- A shuffling toy robot stands on four of these, two under each foot. At the heel, a pawl must let the roller turn forward only.
- Datum: the roller's centre, x along its axle. The pocket in the sole is 12.4 mm wide.
- Axle: steel, 2 mm, knurled in the middle; it turns with the roller.
- A soft tyre of 13 mm outside, 7.7 mm bore and 7 mm width sits from x = -1.6 to 5.4 and must not slip.
- The pawl's nose is 2.5 mm wide, from x = -6 to -3.5. It lies on top of the roller by its own weight, from a pivot 9.4 mm ahead at axle height, and can lift 12 degrees.
- The foot may roll back 5 mm at most before the pawl holds.
- Load: 3.4 N of grip at the tyre. Dust and carpet fibres.
- One part for all four places: 240,000 a year.

How far the foot may roll back sets the number of ratchet teeth. Ten teeth are 36 degrees apart, which is 4.1 mm at the tyre; eight would give 5.1 mm and miss the limit.

The teeth stand between radii of 3.6 and 4.6 mm, each with a radial face that holds and a long slope that lifts the pawl. One millimetre of height stays well within the 12 degrees, or 2 mm, that the pawl can rise. The grip of 3.4 N at 6.5 mm becomes 5.4 N at the tooth, about 2 MPa on its face.

The ratchet is 3.5 mm wide, so the 2.5 mm nose stays on it when the roller drifts sideways. The other 8.5 mm is a hub that tapers from 8.10 to 7.92 mm. It stretches the tyre by 0.2 to 0.4 mm, and its slope both frees it from the mould and leads the tyre on.

Acetal is moulded with the parting between ratchet and hub. A 1.97 mm bore grips the axle's knurls.

The model, in build123d:

```python
"""Roller. Its ratchet, under the pawl, lets the foot roll forward only.

The axle, x in the brief, lies along z here; the robot's front is toward -x, and y is up.
"""

import math
from build123d import *

DRAFT, PIN_DRAFT = 0.8, 0.6


def polar(radius, angle, centre=(0, 0)):
    return centre[0] + radius * math.cos(math.radians(angle)), centre[1] + radius * math.sin(math.radians(angle))


ROLLER_HUB = 8
ROLLER_W = 12
RATCHET_TEETH = 10
RATCHET_R = (3.6, 4.6)
RATCHET_W = 3.5
PIN_FIT = 1.97


def point(u, v, w, axis):
    return Vector({"x": (w, u, v), "y": (u, w, v), "z": (u, v, w)}[axis])


def growth(tip, root, draft):
    return abs(root - tip) * math.tan(math.radians(draft))


def peg(at, d, tip, root, axis="z", draft=DRAFT):
    """A round boss, or the pin that makes a hole."""
    plane = Plane(point(*at, tip, axis), z_dir=point(0, 0, root - tip, axis)).rotated(point(0, 0, 35, axis))
    if not draft:
        return Solid.make_cylinder(d / 2, abs(root - tip), plane)
    return Solid.make_cone(d / 2, d / 2 + growth(tip, root, draft), abs(root - tip), plane)


with BuildPart() as roller:
    with BuildSketch(Plane.XY.offset(-ROLLER_W / 2)):
        Polygon(*[polar(r, 95 + 360 * k / RATCHET_TEETH + turn) for k in range(RATCHET_TEETH) for r, turn in ((RATCHET_R[0], 0), (RATCHET_R[1], 0), (RATCHET_R[1], 4))], align=None)
    extrude(amount=RATCHET_W)
    add(peg((0, 0), ROLLER_HUB - 0.08, ROLLER_W / 2, RATCHET_W - ROLLER_W / 2, draft=PIN_DRAFT))
    Cylinder(PIN_FIT / 2, ROLLER_W, mode=Mode.SUBTRACT)

result = roller.part
```
